A fire hose valve hangs behind a robot's tail, and this part holds it there. The datum is the plane of four stand-off ends on the tail, at the height of the lower pair. They take M10 screws, 42 mm to each side of the middle, in rows at 0 and 80 mm. The valve body is 120 mm wide, and its axis leans back 15° at the top. In each flank it has M10 threads 95.3 mm behind and 133.8 mm above the datum, and 122.4 mm behind and 235.2 mm above. On its right flank an outlet's flange stands 16 mm proud and reaches to 45 mm in front of the axis. A 5 mm plate, square to the axis and 105 mm along it from the valve's centre (170 mm behind, 150 mm up), rests on this part. The hose pulls with 1.1 kN in any direction, 315 mm behind the datum. Everything is wet; 30 a year.

The valve can be held by both flanks, so the bracket is a channel: a web against the stand-offs and two arms, 120 mm apart inside, that reach back along the valve. One sheet with two bends makes it, by laser and brake. The web's four holes end only 4.5 mm from the bends, which would draw them oval, so they are cut small and drilled to 11 mm after bending. 304 stands the constant wetting without paint.

A sideways pull is the worst. It acts 315 mm behind the web, so one arm pulls and the other pushes with about 2.4 kN. That bends the web beside the screw heads with some 55 N m. At 130 mm high and 5 mm thick it has 542 mm³, which gives about 100 MPa, half the yield.

The web reaches 25 mm beyond both rows of holes. The arms climb past it to the upper valve screws and end in an edge square to the valve's axis, where the plate rests. Along the valve they stop 50 mm in front of its axis, 5 mm clear of the outlet's flange. Their lower edges are cut away behind the web, where they would add only weight. The bends have an inside radius of 8 mm.

The model, in FreeCAD:

```python
"""Valve bracket. x to the robot's right, y forward, z up; the stand-offs end at y = 40, their lower pair at z = 380."""

import math

import FreeCAD as App
import Part
from FreeCAD import Vector

CLEAR = {3: 3.4, 4: 4.5, 5: 5.5, 6: 6.6, 8: 9, 10: 11, 12: 13.5, 16: 17.5}


def grid(xs, ys):
    return [(x, y) for x in xs for y in ys]


SHEET_T = 5
SHEET_R = 8
VALVE_AT = App.Placement(Vector(0, -130, 530), App.Rotation(Vector(1, 0, 0), 15))
VALVE_X = 60
VALVE_Z = (-65, 105)
VALVE_BOLTS = [(68, -35), (68, 70)]
BRACKET_Y = 40
BRACKET_Z = (355, 485)
BRACKET_BOLTS = grid((-42, 42), (380, 460))


def outline(corners):
    """A polygon; a third number rounds that corner."""
    points = [Vector(c[0], c[1], 0) for c in corners]
    ends = []
    for k, corner in enumerate(corners):
        p = points[k]
        if len(corner) == 2:
            ends.append([p])
            continue
        radius = corner[2]
        back = (points[k - 1] - p).normalize()
        ahead = (points[(k + 1) % len(points)] - p).normalize()
        half = back.getAngle(ahead) / 2
        inward = (back + ahead).normalize()
        reach = radius / math.tan(half)
        middle = p + inward * (radius / math.sin(half) - radius)
        ends.append([p + back * reach, middle, p + ahead * reach])
    edges = []
    for k, end in enumerate(ends):
        edges.append(Part.LineSegment(ends[k - 1][-1], end[0]).toShape())
        if len(end) == 3:
            edges.append(Part.Arc(*end).toShape())
    return Part.Face(Part.Wire(edges))


def on_valve(y, z):
    p = VALVE_AT.multVec(Vector(0, y, z))
    return p.y, p.z


outer, web = VALVE_X + SHEET_T, BRACKET_Y - SHEET_T - SHEET_R - 2

channel = outline([(outer, -130), (outer, BRACKET_Y, SHEET_R + SHEET_T), (-outer, BRACKET_Y, SHEET_R + SHEET_T), (-outer, -130),
                   (-VALVE_X, -130), (-VALVE_X, BRACKET_Y - SHEET_T, SHEET_R), (VALVE_X, BRACKET_Y - SHEET_T, SHEET_R), (VALVE_X, -130)])
channel = channel.extrude(Vector(0, 0, 700))

side = outline([(50, BRACKET_Z[0]), (-25, BRACKET_Z[0], 6), (-32, 468, 10), (*on_valve(50, -60), 6), on_valve(50, VALVE_Z[1]), on_valve(105, VALVE_Z[1]),
                (web, BRACKET_Z[1]), (50, BRACKET_Z[1])])
side = side.extrude(Vector(0, 0, 160))
# drawn x runs along y, drawn y along z
side.Placement = App.Placement(Vector(-80, 0, 0), App.Rotation(Vector(1, 1, 1), 120))

bores = [Part.makeCylinder(CLEAR[10] / 2, SHEET_T, Vector(x, BRACKET_Y - SHEET_T, z), Vector(0, 1, 0)) for x, z in BRACKET_BOLTS]
bores += [Part.makeCylinder(CLEAR[10] / 2, 2 * outer, Vector(-outer, *on_valve(*p)), Vector(1, 0, 0)) for p in VALVE_BOLTS]

bracket = channel.common(side).cut(bores).removeSplitter()

result = bracket
Part.show(result)
```
